A press lever is a loose bar that slides through its hub, and something at each end has to stop it from falling out and give the palm a smooth end.
- Bar: 16 mm round, with an M6 thread 20 mm deep in its end.
- Hub hole: 16.2 mm, its mouth countersunk to 21.5 mm. The part must stop against this mouth.
- Held by an M6 x 16 socket head screw, head 10 mm across and 6 mm high, which must not touch the hand.
- Takes a share of a hand pull of up to 650 N across the bar.
- Must come off, since the bar goes through the hub with one end bare.
- Skin, sweat and oil. 6,000 a year.

A cap narrower than the 21.5 mm mouth would sink into its countersink, so this one is 22 mm across and stops on its chamfered rim. The bar enters a 16.2 mm socket, 10 mm deep. The hand's sideways pull then passes from the socket's wall, 2.9 mm thick, straight into the bar, and the screw only keeps the cap on.

From the other end an 11 mm counterbore, 7 mm deep, sinks the screw head 1 mm below the face. Between the two lies a 4 mm floor for the head to clamp, so 12 mm of the screw's thread engages the bar. Socket, floor and counterbore add up to 21 mm.

Every feature is round and on one axis, so this is plain bar work on a lathe. Free-cutting steel 11SMnPb30 makes it quick, tumbling takes off the burrs, and chrome protects it. The outer edges have 0.5 mm chamfers for the palm.

CAD program (CadQuery, mm):

```python
"""Lever cap."""

import cadquery as cq

M6_CLEAR = 6.6
CHAMFER = 1
LEVER_HOLE = 16.2
CAP_D, CAP_L, CAP_SINK_D = 22, 21, 11
CAP_SOCKET = 10
CAP_SINK = 7

cap = (
    cq.Workplane("XY")
    .circle(CAP_D / 2)
    .extrude(CAP_L)
    .faces("<Z")
    .workplane()
    .hole(LEVER_HOLE, CAP_SOCKET)
    .faces("<Z or >Z")
    .edges()
    .chamfer(CHAMFER / 2)
    .faces(">Z")
    .workplane()
    .cboreHole(M6_CLEAR, CAP_SINK_D, CAP_SINK)
)

result = cap
```
